A cross tube at the front of a field machine carries an upright rack post at each end. The post has to come off for transport and repair, so the tube needs an end that it can be bolted to.

- The tube is 40 x 40 x 3 mm steel, cut square. Its centre line is the datum.
- The post is 50 mm square with a flat side toward the tube. Two M10 x 60 screws pass right through it, 32 mm above and 32 mm below the datum.
- The post's face stands 10 mm beyond the tube's end.
- The rack, loaded with mats, sways with up to 300 N m sideways and 200 N m fore and aft.
- Nuts can't be held from behind.
- Outdoors, wet.

Two on each machine, 600 a year.

With no room for nuts, the threads go into the part itself. It is a 10 mm plate of S235, laser cut, tapped M10 and welded over the tube's end. The threads are masked when the frame is powder coated.

The plate is 50 mm wide, like the post, and 96 mm high. The threads at ±32 mm lie outside the tube, and leave 7 mm between tube and hole for the weld. The 60 mm screws pass 50 mm of post and end flush with the back.

Sideways sway puts 300 / 0.064 = 4.7 kN on one screw. It acts 12 mm from the tube's wall: 56 N m on a 50 x 10 section, or 68 MPa. Ten millimetres of M10 thread in mild steel carries that load several times over. Fore-and-aft sway asks 200 / 0.064 = 3.1 kN of friction at each screw, so they must be tightened fully.

CAD program (CadQuery, mm):

```python
"""Post plate. The tube's centre line is the z axis, its end is at z = 0 and the post is toward +z; the plate's height runs along y."""

import cadquery as cq

SIDES = (-1, 1)  # the two threads, on either side of the tube's centre line
POST_PLATE_T = 10
POST_BOLT = 32


result = (
    cq.Workplane("XY")
    .rect(50, 96)
    .extrude(POST_PLATE_T)
    .edges("|Z")
    .fillet(4)
    .cut(
        cq.Workplane("XY")
        .pushPoints([(0, s * POST_BOLT) for s in SIDES])
        .circle(10 / 2)
        .extrude(POST_PLATE_T)
    )
)
```
